Hollow motor shaft for a wrist joint. z = 0 is the outer face of the front bearing; everything sits on one axis:

- ball bearings 17 × 26 × 5 at z = 0 and z = 43
- wave generator, bore 19.5, z = 6 to 11.5, held without a key
- lip seal for Ø22, z = 22 to 26, grease in front of it
- motor rotor, bore 26, z = 31.5 to 39.5, bonded, slid on from the rear
- two brake plates, 1 mm thick, at z = 53.5 and 57.6, which must turn with the shaft and slide along it
- a 17 mm circlip behind them at z = 58.6, against 42 N of spring
- encoder hub, bore 17, z = 59.8 to 64, with a set screw

A slowly turning cable tube, Ø12.5, passes through the middle and must not touch. The shaft turns at up to 3,030 rpm with about 0.4 N m. 300 a year.

At 0.4 N m strength is no issue; the thinnest wall, 1.15 mm at the brake's flats, sees about 1 MPa in torsion. What matters is a hard seal track and true seats. So the shaft is turned from 42CrMo4, hardened at the seal and ground.

It is 64 mm long with a 13.5 mm bore, which leaves about 0.5 mm all round the cable tube.

Diameters step up from both ends to a collar of about Ø29 at z = 29.5 to 31.5, which stops the rotor. So generator, front bearing and seal go on from the front, and all the rest from the rear. The generator's seat is 0.03 mm oversize and holds by its press fit. The journals are 0.01 mm over 17.

Behind the rear bearing the tail drops to Ø16.95, so the brake's parts slide on. Two flats, 15.8 mm across, drive the plates and give the encoder's set screw a face to bear on.

The model, in build123d:

```python
"""Small rotor shaft. The brief's z = 0, the outer face of the front bearing, lies at z = 2 here."""

import math
from types import SimpleNamespace
from build123d import *

LEAD_IN = 0.5
PRESS = 0.03  # interference of the wave generator on its ground seat
BEARING_PRESS = 0.01  # interference of a ball bearing's inner ring
BOND = 0.05  # play of a bonded seat
COLLAR = 2  # bright edge of the output flange
RUNNING_GAP = 0.5
GEAR_Z = 7  # face of the flange that the circular spline is bolted to
WALL_LIP = 1
SHIELD_T = 7
SHIELD_PILOT = 2
SHIELD_LIP = 1
GROOVE_PLAY = 0.1
TAIL_PLAY = 0.05
BRAKE_SHIM = 1
CODE_HUB_T = 4.2
CODE_GAP = 2
MAGNET_GAP = 1.3
BOARD_T = 1.6
PLATE_POST = 6
PLATE_T = 2
POWER_STAGE_H = 1.1  # transistors under the gap pad
BRIDGE_PAD_T = 1
SOLENOID_NOSE = (8, 3)
BRACKET_GAP = 1
CAP_WALL = 2.5


def module(**sizes):
    """One size of joint module, with the levels that follow from its stack."""
    j = SimpleNamespace(**sizes)
    j.housing_z = COLLAR + RUNNING_GAP
    j.bearing_z = GEAR_Z - j.bearing_w
    j.spline_end = GEAR_Z + j.spline_w
    j.winding_d = j.stator_d - 2 * j.stator_rim
    j.shield_z = j.stack_z + j.stack + SHIELD_PILOT + 0.5
    j.wall_d, j.wall_end = j.gear_pcd - 7, j.seat_z + j.wall_t
    j.shaft_seal_end = j.wall_end - WALL_LIP
    j.shield_top = j.shield_z + SHIELD_T
    j.recess_z = j.stack_z + j.stack + j.end_turns + 1
    j.rear_bearing_z = j.shield_z + 1
    j.rear_bearing_end = j.rear_bearing_z + j.bearing_w
    j.lip_end = j.rear_bearing_end + SHIELD_LIP
    j.tail_d = j.journal - TAIL_PLAY
    j.shim_z = j.lip_end + RUNNING_GAP + j.spring_seat_t
    j.spring_z = j.shim_z + BRAKE_SHIM
    j.flats_z = j.spring_z + j.spring_room - 0.5
    j.star_z = j.spring_z + j.spring_room + j.brake_plate_t + j.lining_t
    j.star_end = j.star_z + j.star_t
    j.lining_z = (j.star_z - j.lining_t, j.star_end)
    j.brake_plate_z = (j.lining_z[0] - j.brake_plate_t, j.star_end + j.lining_t)
    j.circlip_z = j.brake_plate_z[1] + j.brake_plate_t
    j.spring_force = j.spring_rate * (j.spring_free - j.spring_room)
    j.solenoid_z = j.star_end + BRACKET_GAP + SOLENOID_NOSE[1]
    j.board_z = j.shield_top + j.board_post
    j.shaft_end = j.board_z - CODE_GAP
    j.code_ring_z = j.shaft_end - CODE_HUB_T
    j.plate_z = j.board_z + BOARD_T + PLATE_POST
    j.pad_z = j.board_z + BOARD_T + POWER_STAGE_H
    j.pad_end = j.pad_z + BRIDGE_PAD_T if j.bridged else j.plate_z
    j.output_ring_z = j.board_z + BOARD_T + MAGNET_GAP
    j.tube_end = j.plate_z + PLATE_T + 2
    j.post_angles = [180 / j.posts + k * 360 / j.posts for k in range(j.posts)]
    j.post_groups = [[angle for angle in j.post_angles if (90 < angle < 270) == far] for far in (False, True)]  # near the port, and away from it
    j.cap_seats = [j.plate_z + PLATE_T + length + CAP_WALL for length in j.cap_posts]
    j.motor_bay, j.brake_bay = 360 / j.posts, -360 / j.posts
    return j


SMALL = module(
    name="Small", neck_d=75, barrel_d=78, cross=46.15, port=48.5, blend=4, rim_z=72, rim_slant=19,
    cap_top=101, cap_top_d=72, cap_slant=7, cap_edge=7, posts=3, post_r=28,
    flange_screws=0, flange_pcd=0,
    room_d=70, port_room_d=62, socket_d=66, dish_d=54, web_z=2, hub_d=32, hub_z=-5.5,
    clamped=False, coupling_screws=8, coupling_screw_l=8, clock_angle=0,
    gear_size=14, gear_d=70, spline_d=50, spline_w=6.5, pitch_d=35.6, brim_t=2, seat_z=28, roller=2.5,
    gear_screws=8, gear_m=3, gear_pcd=64, gear_screw_l=20, output_pcd=44, output_screw_l=20,
    stator_d=50, stack=8, stack_z=33.5, stator_rim=1.5, end_turns=4, gap_d=35, rotor_bore=26,
    bearing="6803", journal=17, bearing_d=26, bearing_w=5, inner_ring_d=19.9, cam_seat=19.5, shaft_bore=13.5,
    disc_d=62, land_d=22, shaft_seal_d=28, wall_t=1, shield_screw_angle=45, wave_bore=21.4, wave_t=0.3, wave_free=2.5, wave_rate=36,
    tube_d=12.5, tube_tip_d=12, tube_bore=10, code_disc_d=26, code_hub_d=24, code_ring_d=29, pole_w=1.28,
    board_d=67, board_post=17, cap_posts=(18, 13), plate_flat=17, bay_r=22.5, pad=(-19.5, 0, 9, 16), bridged=False,
    bus_socket=(6.6, 6.6, 9.9, 17.6), motor_socket=(9.7, 7.4, 9.9, 17.6), bus_spread=6.5, motor_offset=9, brake_offset=-4, lead_offset=-10, lead_r=26,
    star_d=45, star_t=1.5, lining_d=24, lining_bore=18, lining_t=0.8, brake_plate_t=1, flats=15.8,
    spring_d=24, spring_bore=17.6, spring_t=0.3, spring_room=2.2, spring_free=4.4, spring_rate=19, spring_seat_t=0.8, slip_torque=31,
    circlip=SimpleNamespace(t=1, groove=16.2, back=2.3, lug=3.8, lug_w=3.4, gap=3.3, hole=1.7),  # DIN 471
    brake_r=21.5, bracket_leg=(23.5, 32.5), bracket_w=18, bracket_screw=(29.5, 6), bracket_screw_l=18,
    bus_pitch=2.5, motor_pitch=3, pin_hole=1.1, wire_d=1.6, lead_hole=6, rated=7.8, peak=28, peak_amps=6,
)


def broken(corners):
    """An outline's points; a corner (r, z, c) is chamfered by c."""
    points = []
    for before, (r, z, *c), after in zip([corners[-1], *corners], corners, [*corners[1:], corners[0]]):
        for other in (before, after) if c else (None,):
            share = c[0] / math.dist((r, z), other[:2]) if c else 0
            points.append((r + share * (other[0] - r), z + share * (other[1] - z)) if c else (r, z))
    return points


def half_section(corners):
    """The sketch of a turned piece, as radius and height."""
    with BuildSketch(Plane.XZ) as section:
        Polygon(*broken(corners), align=None)
    return section.sketch


def circlip_groove(j):
    """The brake's spring holds the circlip against the groove's far flank."""
    return j.circlip_z - GROOVE_PLAY, j.circlip_z + j.circlip.t


def shaft_outline(j):
    """Front journal, wave generator seat, seal land, rotor seat with its shoulder, rear journal, and the tail for brake and code disc."""
    journal, cam, land, seat = (j.journal + BEARING_PRESS) / 2, (j.cam_seat + PRESS) / 2, j.land_d / 2, (j.rotor_bore - BOND) / 2
    tail, root, (start, end) = j.tail_d / 2, j.circlip.groove / 2, circlip_groove(j)
    return [(j.shaft_bore / 2, j.bearing_z), (journal, j.bearing_z, LEAD_IN), (journal, GEAR_Z), (cam, GEAR_Z, 0.3), (cam, j.spline_end), (land, j.spline_end, 0.3),
            (land, j.stack_z - 2), (seat + 1.5, j.stack_z - 2), (seat + 1.5, j.stack_z), (seat, j.stack_z), (seat, j.stack_z + j.stack, LEAD_IN),
            (j.cam_seat / 2, j.stack_z + j.stack), (j.cam_seat / 2, j.rear_bearing_z), (journal, j.rear_bearing_z), (journal, j.rear_bearing_end), (tail, j.rear_bearing_end + 0.4),
            (tail, start), (root, start), (root, end), (tail, end), (tail, j.shaft_end, LEAD_IN), (j.shaft_bore / 2, j.shaft_end)]


j = SMALL

with BuildPart() as part:
    revolve(half_section(shaft_outline(j)), Axis.Z)
    with Locations(*[Rot(0, 0, angle) * Pos(j.flats / 2, 0, j.flats_z) for angle in (0, 180)]):
        Box(2, j.journal, j.shaft_end - j.flats_z, align=(Align.MIN, Align.CENTER, Align.MIN), mode=Mode.SUBTRACT)

result = part.part
```
